Main cover of a benchtop slide printer; 300 a year. Datum: x to the rear, y to the left, z up from the bench.
- Tub below: x 5 to 502, y −211 to 199, top z 170; left wall forward to x −30, and up to z 242 behind the door, x 46 to 290; front tab with M3 thread at y 6, z 186.
- Four posts (x, y, top): (32, −130, 287), (40, 174, 287), (470, 170, 324), (474, −166, 430); M4 threads.
- Lid in front: two hinges, holes at x 218 and 232, y −135 and 30, seat z 380. They hold 2.5 N·m each.
- Lid's catch: a magnet shuts on a steel keeper, 17 mm across and 3 mm thick, which is screwed down in the right front post's well.
- Lid's tongue: x 44 to 56, y −79 to −77, down to z 285.5. It presses the safety switch, which no finger may reach; the print stand's right face is at y −73.
- Clear guard, 2 mm thick, glued into a recess in the front sill: foot y −53 to −10, z 188.
- Open above magazine receptacles, holder and chute: x 207 to 489, y −99 to −22.
- Left door: x 53 to 281, z 171 to 237.
- Rear connectors and vents: y −162 to 149, z 119 to 222.
- Lamp guard to enclose: x −58 to 0, y 150 to 184, up to z 253.
- Keypad 84 x 36 on the right shoulder.
- Flame-retardant; wiped with alcohol.

The shape must clear a post at 287 mm and another at 430 mm, so I give it a low curved shoulder and a raised spine on the right. A forward arm covers the lamp guard. Folded steel would need many welded corners, so I mould it in PC-ABS V0 with 4 mm walls.

All that is moulded draws up or down. The sides lean 2.2°, and the openings for door, rear panel and lamp unit run out to the lower rim, so the core forms them without slides. At the rear and lamp openings and the keypad's slot, where the mould halves shut on each other, the faces lean 3°.

The post screws sit in wells with 3 mm floors. Each hinge has two bosses for M4 inserts, held between ribs under the spine's roof. Outer edges are rounded to 7 mm. The front screw's hole runs crosswise, so it is drilled after moulding.

The part in build123d (millimetres):

```python
"""Hood."""

import functools
import math
from build123d import *

CUT = Mode.SUBTRACT
UP = (0, 0, 1)
DOWN = (0, 0, -1)
REAR = (1, 0, 0)
LEFT = (0, 1, 0)
WALL, EDGE_R, DRAFT = 4, 7, 2.2
CORNER_R, ROOT_R = WALL / 2, WALL / 4  # inside corners between walls, and at the roots of ribs
SHUT_OFF = 3  # lean of the faces at which the mould's halves shut on each other
RIM_Z, HOOD_L, HOOD_RIGHT, HOOD_LEFT = 171, 506, -225, 199
FRONT_LEAN, REAR_LEAN = 4.8, 1
SHOULDER = (455, 347, 1760)  # crest along x, crest height, radius
SIDE_STEP = (520, 300, 2400)
SIDE_STEP_X, SIDE_STEP_Y = -45, 225
ARM_X, ARM_Y = -80, 150
SPINE = [(0, 308), (181, 385), (389, 453)]
SPINE_TOP, SPINE_LEFT, SPINE_RIGHT, SPINE_FLARE, SPINE_LEAN = 453, 75, -171, 3.6, 4
SEAM = (172.5, 326)
SEAM_LEAN = 8
BAY_RIGHT, SILL_Z, SILL_END = -75, 207, 20  # the opening under the lid, and the low wall in front of it
SLOT_RIGHT, SLOT_LEFT, SLOT_X = -101, -16, (204, 490)  # the opening for chute and magazines
SILL_SCREW_AT, SILL_SEAT = (6, 186), 1.6
SILL_RECESS_Z, SILL_RECESS_X, SILL_RECESS_LEAN = SILL_Z - 19, 4.4, 4
DOOR_X, DOOR_TOP = (52, 282), 238
KEYPAD_X, KEYPAD_Y, KEYPAD_L, KEYPAD_W = 66, -196, 84, 36
HINGE_Y = (-135, 30)
HINGE_POCKET, LEDGE = (44, 329, 2), (343, 1.2)  # in the front of the spine: width, foot and depth of the pockets round the hinges; height and depth of the ledge between them
POSTS = [(32, -130, 287), (40, 174, 287), (470, 170, 324), (474, -166, 430)]  # x, y, top
POST_WELLS, WELL_FLOOR = (18, 9, 9, 9), 3  # in which their screws lie; the first is wider, for the keeper of the lid's catch
TUB_X = (5, 502)


def tan(degrees):
    return math.tan(math.radians(degrees))


def polar(radius, degrees, centre=(0, 0)):
    return centre[0] + radius * math.cos(math.radians(degrees)), centre[1] + radius * math.sin(math.radians(degrees))


def across(axis, at):
    """The sketch plane square to an axis, on which points are (y, z), (x, z) or (x, y)."""
    return {"x": Plane.YZ.offset(at), "y": Plane.XZ.offset(-at), "z": Plane.XY.offset(at)}[axis]


WAY = {"x": REAR, "y": LEFT, "z": UP}


def prism(axis, points, start, end, mode=Mode.ADD):
    """An outline, extruded along an axis. A third number at a corner is its radius."""
    with BuildSketch(across(axis, start)) as sketch:
        Polygon(*[p[:2] for p in points], align=None)
        for corner in (p for p in points if len(p) > 2 and p[2]):
            fillet(sketch.vertices().sort_by_distance((*corner[:2], 0))[0], corner[2])
    return extrude(sketch.sketch, end - start, dir=WAY[axis], mode=mode)


def slab(x0, x1, y0, y1, z0, z1, mode=Mode.ADD):
    with Locations(((x0 + x1) / 2, (y0 + y1) / 2, (z0 + z1) / 2)):
        return Box(abs(x1 - x0), abs(y1 - y0), abs(z1 - z0), mode=mode)


def rods(axis, centres, d, start, end, mode=Mode.ADD):
    with BuildSketch(across(axis, start)) as sketch:
        with Locations(*centres):
            Circle(d / 2)
    return extrude(sketch.sketch, end - start, dir=WAY[axis], mode=mode)


def holes(axis, centres, d, start, end):
    rods(axis, centres, d, start, end, CUT)


def drafted(x0, x1, y0, y1, z0, z1, draft, r=0, mode=Mode.ADD):
    """A block that has these sizes at z0 and narrows toward z1 by the draft."""
    with BuildSketch(Plane.XY.offset(z0)) as sketch:
        with Locations(((x0 + x1) / 2, (y0 + y1) / 2)):
            RectangleRounded(x1 - x0, y1 - y0, r) if r else Rectangle(x1 - x0, y1 - y0)
    face = sketch.sketch.face()
    return add(Solid.extrude_taper(face if z1 > z0 else -face, (0, 0, z1 - z0), draft), mode=mode)


def peg(x, y, z0, z1, d, draft, mode=Mode.ADD):
    """A round boss or pocket of diameter d at z0, which narrows toward z1 by the draft."""
    with Locations(Plane((x, y, z0), z_dir=UP if z1 > z0 else DOWN)):
        return Cone(d / 2, d / 2 - abs(z1 - z0) * tan(draft), abs(z1 - z0), align=(Align.CENTER, Align.CENTER, Align.MIN), mode=mode)


def about(centre, pitch):
    return centre - pitch / 2, centre + pitch / 2


CLEARANCE = {2: 2.4, 2.5: 2.9, 3: 3.4, 4: 4.5, 6: 6.6, 8: 9}


def crest(arc, x):
    return arc[1] - arc[2] + math.sqrt(arc[2] ** 2 - (x - arc[0]) ** 2)


def under(arc, inset, mode=Mode.INTERSECT):
    """All that lies under one of the long arcs of the side view."""
    with BuildSketch(across("y", -300)) as sketch:
        with BuildLine():
            top = [(x, crest((arc[0], arc[1] - inset, arc[2] - inset), x)) for x in (-160, 200, 560)]
            ThreePointArc(*top)
            Polyline(top[2], (560, 100), (-160, 100), top[0])
        make_face()
    extrude(sketch.sketch, 600, dir=LEFT, mode=mode)


def leaning(x0, x1, y0, y1, inset, front=FRONT_LEAN, foot=RIM_Z - 10, top=480):
    """A block that has these sizes at the rim, with the covers' draft on the left and right sides and separate leans at the front and rear."""
    low, high = foot - RIM_Z, top - RIM_Z
    x0, x1, y0, y1 = x0 + inset, x1 - inset, y0 + inset, y1 - inset
    prism("y", [(x0 + low * tan(front), foot), (x1 - low * tan(REAR_LEAN), foot), (x1 - high * tan(REAR_LEAN), top), (x0 + high * tan(front), top)], -300, 300)
    prism("x", [(y0 + low * tan(DRAFT), foot), (y1 - low * tan(DRAFT), foot), (y1 - high * tan(DRAFT), top), (y0 + high * tan(DRAFT), top)], -300, 600, Mode.INTERSECT)


def soften(body, inset):
    """Rounds every sharp edge but those of the foot."""
    foot = body.part.bounding_box().min.Z
    sharp = []
    for edge in body.edges():
        sides = [f for f in body.faces() if any(edge.is_same(e) for e in f.edges())]
        if edge.bounding_box().max.Z > foot + 1 and sides[0].normal_at(edge @ 0.5).dot(sides[1].normal_at(edge @ 0.5)) < 0.95:
            sharp.append(edge)
    fillet(sharp, EDGE_R - inset)


def blend(body, radius):
    """Rounds the hollow creases in which its faces meet."""
    normals = {}
    for face in body.faces():
        for edge in face.edges():
            normals.setdefault(edge, []).append(face.normal_at(edge @ 0.5))
    sharp = {edge: (sides[0] - sides[1]).normalized() for edge, sides in normals.items() if sides[0].dot(sides[-1]) < 0.95}
    fillet([edge for edge, aside in sharp.items() if body.part.is_inside(edge @ 0.5 + aside * 0.05)], radius)


@functools.cache
def hood_block(inset):
    with BuildPart() as body:
        leaning(0, HOOD_L, HOOD_RIGHT, HOOD_LEFT, inset)
        under(SHOULDER, inset)
        soften(body, inset)
    return body.part


@functools.cache
def hood_arm(inset):
    with BuildPart() as body:
        leaning(ARM_X, 60, ARM_Y, HOOD_LEFT - 2, inset)
        under(SHOULDER, inset + 3)
        soften(body, inset)
    return body.part


@functools.cache
def hood_step(inset):
    with BuildPart() as body:
        leaning(SIDE_STEP_X, HOOD_L - 2, 168, SIDE_STEP_Y, inset)
        under(SIDE_STEP, inset)
        soften(body, inset)
    return body.part


@functools.cache
def spine_block(inset):
    """The raised spine, from the lid's front to the rear; the seam parts it into lid and hood."""
    with BuildPart() as body:
        leaning(0, HOOD_L + 30, -260, SPINE_LEFT + 6, inset, foot=RIM_Z)
        with BuildSketch(across("y", -300)) as side:
            with BuildLine():
                slope = ThreePointArc(*[(x, z - inset * 1.06) for x, z in SPINE[:2]], (SPINE[2][0], SPINE_TOP - inset))
                Polyline(slope @ 1, (560, SPINE_TOP - inset), (560, 100), (0, 100), slope @ 0)
            make_face()
            fillet(side.vertices().sort_by_distance((*SPINE[2], 0))[0], 220 - inset)
        extrude(side.sketch, 600, dir=LEFT, mode=Mode.INTERSECT)
        split(bisect_by=Plane((0, SPINE_RIGHT + inset, 300), z_dir=(tan(SPINE_FLARE), 1, -tan(SPINE_LEAN))))
        split(bisect_by=Plane((HOOD_L - 3.5 - inset, 0, SHOULDER[1] - EDGE_R), z_dir=(-1, 0, -tan(SPINE_LEAN))))
        soften(body, inset)
    return body.part


def seam(shift):
    """The plane between lid and hood; its normal points to the rear."""
    return Plane((SEAM[0] + shift, 0, SEAM[1]), z_dir=(1, 0, -tan(SEAM_LEAN)))


def keypad_place():
    slope = math.degrees(math.asin((SHOULDER[0] - KEYPAD_X) / SHOULDER[2]))
    return Location((KEYPAD_X, KEYPAD_Y, crest(SHOULDER, KEYPAD_X)), (0, -slope, 0)) * Pos(0, 0, -1.6)


HINGE_BOSSES = [(x, y, 380) for y in HINGE_Y for x in (218, 232)]  # in the hood
SWITCH_AT = (38, 273.4)
SWITCH_HINGE = (-11.5, 8.2)
SWITCH_LEVER_L, SWITCH_LEVER_TOP = 25, 0.9
SWITCH_SHUT = 7
STRIKER_X, STRIKER_Y = (44, 56), -78
STRIKER_Z = polar(SWITCH_LEVER_TOP, SWITCH_SHUT + 90, polar(SWITCH_LEVER_L, SWITCH_SHUT, SWITCH_HINGE))[1] + SWITCH_AT[1]


def insert_bosses(bosses, top, ribs):
    """Bosses under the spine's roof for M4 heat-set inserts, cored up to the roof, between two ribs over that range of x; as seen from the mould's core."""
    slope = Edge.make_three_point_arc(*SPINE)
    for y in (side for middle in sorted({boss[1] for boss in bosses}) for side in about(middle, 9.4)):
        drafted(*ribs, y - 1, y + 1, bosses[0][2] + 1, top, -0.5, mode=CUT)
    for x, y, foot in bosses:
        roof = slope.arc_center.Y + math.sqrt((slope.radius - WALL) ** 2 - (x - slope.arc_center.X) ** 2)
        peg(x, y, foot, top, 9, -0.5, CUT)
        rods("z", [(x, y)], 5, foot - 1, foot + 8)
        peg(x, y, foot + 8, roof, 4.8, 1)


@functools.cache
def hood_outside():
    """The hood as a solid, with what the mould's upper half cuts into it."""
    with BuildPart() as spine:
        add(spine_block(0))
        split(bisect_by=seam(0))
        split(bisect_by=Plane.XY.offset(300))
        slab(SHOULDER[0], 600, -300, 300, 290, SHOULDER[1] - EDGE_R, CUT)
    with BuildPart() as hood:
        add([hood_block(0), hood_arm(0), hood_step(0), spine.part])
        blend(hood, CORNER_R)
        split(bisect_by=Plane.XY.offset(RIM_Z))
        # the opening under the lid, down to the sill; left of the sill the wall is open to the rim
        drafted(-20, SEAM[0] - 6, BAY_RIGHT, ARM_Y - 1, SILL_Z, 345, -1, mode=CUT)
        drafted(-20, 30, SILL_END, ARM_Y - 2, RIM_Z - 1, SILL_Z + 1, -1, mode=CUT)
        drafted(STRIKER_X[0] - 14, STRIKER_X[1] + 2, STRIKER_Y - 2.5, BAY_RIGHT + 2, STRIKER_Z, 345, -1, mode=CUT)  # notch for the lid's tongue; the print stand at y -73 leaves it 7.5 wide, too narrow for a finger
        drafted(-20, SILL_RECESS_X, BAY_RIGHT + 2, -4, SILL_RECESS_Z, SILL_Z + 1, -SILL_RECESS_LEAN, mode=CUT)  # recess in the sill
        drafted(-20, SILL_SEAT, *about(SILL_SCREW_AT[0], 9), SILL_SCREW_AT[1] - 5, SILL_Z + 1, -0.5, mode=CUT)  # seat of the sill's screw
        drafted(-12, 3.6, SILL_END - 5, SILL_END - 1.2, RIM_Z, SILL_Z - 1, 1)  # light baffle
        drafted(-24, -10, SILL_END - 4.8, SILL_END - 1.4, RIM_Z, RIM_Z + 11, 1)
        # the slot for chute and magazines, and its notch in the front of the spine
        drafted(*SLOT_X, SLOT_RIGHT, SLOT_LEFT, 370, 470, -1, 4, CUT)
        drafted(SEAM[0] - 1, SLOT_X[0] + 20, -65, SLOT_LEFT - 4, 327, 470, -1, mode=CUT)
        (wide, foot, deep), (ledge, shallow) = HINGE_POCKET, LEDGE
        for ys, z, depth in (*[(about(y, wide), foot, deep) for y in HINGE_Y], (HINGE_Y, ledge, shallow)):
            drafted(SEAM[0] - 10, SEAM[0] + (z - SEAM[1]) * tan(SEAM_LEAN) + depth, *ys, z, 380, -5, mode=CUT)
        # keypad recess, with a slot for its tail
        with BuildSketch(Plane(keypad_place())):
            RectangleRounded(KEYPAD_L + 1, KEYPAD_W + 1, 5)
        extrude(amount=4, taper=-16, mode=CUT)
        drafted(KEYPAD_X + 26, KEYPAD_X + 32, KEYPAD_Y - 8, KEYPAD_Y + 8, 300, 320, -SHUT_OFF, mode=CUT)
        for (x, y, top), well in zip(POSTS, POST_WELLS):
            peg(x, y, top + WELL_FLOOR, 470, well, -1, CUT)
            peg(x, y, top - 1, top + WELL_FLOOR + 1, 4.5, -1, CUT)
    return hood.part


def inner_wall():
    """The inner wall of the left arm hangs from the shoulder on a rounded root."""
    with BuildPart() as wall:
        slab(0, SEAM[0], ARM_Y, ARM_Y + 7, 270, 345)
        under(SHOULDER, WALL - 0.05, CUT)
        drafted(2, SEAM[0] - 8, ARM_Y + 2.2, ARM_Y + 4.8, 266, 340, -0.6)
        fillet(wall.edges(Select.NEW).sort_by(SortBy.LENGTH)[-2:], ROOT_R)
    return wall.part


@functools.cache
def hood_room():
    """What the mould's lower half takes out of the hood."""
    with BuildPart() as spine:
        add(spine_block(WALL))
        split(bisect_by=seam(WALL))
        split(bisect_by=Plane.XY.offset(300))
        fillet([edge for edge in spine.faces().filter_by(seam(WALL))[0].edges() if edge.center().Z > 301], CORNER_R)
        slab(SHOULDER[0], 600, -300, 300, 290, SHOULDER[1] - EDGE_R, CUT)
    with BuildPart() as room:
        add([hood_block(WALL), hood_arm(WALL), hood_step(WALL), spine.part])
        blend(room, CORNER_R + WALL)
        for (x, y, top), well in zip(POSTS, POST_WELLS):
            peg(x, y, top, 460, well + 6, -1, CUT)
        insert_bosses(HINGE_BOSSES, 420, (211, 262))
        # inner wall of the left arm, and the rib under the spine's front
        add(inner_wall(), mode=CUT)
        drafted(SEAM[0] - 3.2, SEAM[0] - 0.6, BAY_RIGHT, 60, 309, 330, -1, mode=CUT)
        drafted(2, SILL_RECESS_X + 3.2, BAY_RIGHT - 2, -3.2, SILL_RECESS_Z - 3, 270, -SHUT_OFF, mode=CUT)  # the wall behind the sill's recess, which runs out beside the opening
        # notches that are open to the rim: flash unit, cartridge door, rear panel; and those for the hinge arms
        drafted(-69, 23, ARM_Y - 6, ARM_Y + 17, RIM_Z - 10, 258, SHUT_OFF, mode=Mode.ADD)
        drafted(*DOOR_X, 210, 240, RIM_Z - 10, DOOR_TOP, 1, mode=Mode.ADD)
        drafted(490, 520, -187, 177, RIM_Z - 10, 262, SHUT_OFF, mode=Mode.ADD)
        drafted(TUB_X[0] - 0.35, 12, *about(SILL_SCREW_AT[0], 17), RIM_Z - 10, SILL_SCREW_AT[1] + 8, 0.5)  # the tub's tab lies against this flat
        for y in HINGE_Y:
            drafted(SEAM[0] - 2, SEAM[0] + 20, y - 9, y + 9, 300, 383, 1, mode=Mode.ADD)
    return room.part


with BuildPart() as hood:
    add(hood_outside())
    add(hood_room(), mode=CUT)
    holes("x", [SILL_SCREW_AT], CLEARANCE[3], 0, TUB_X[0] + 1)

result = hood.part
```
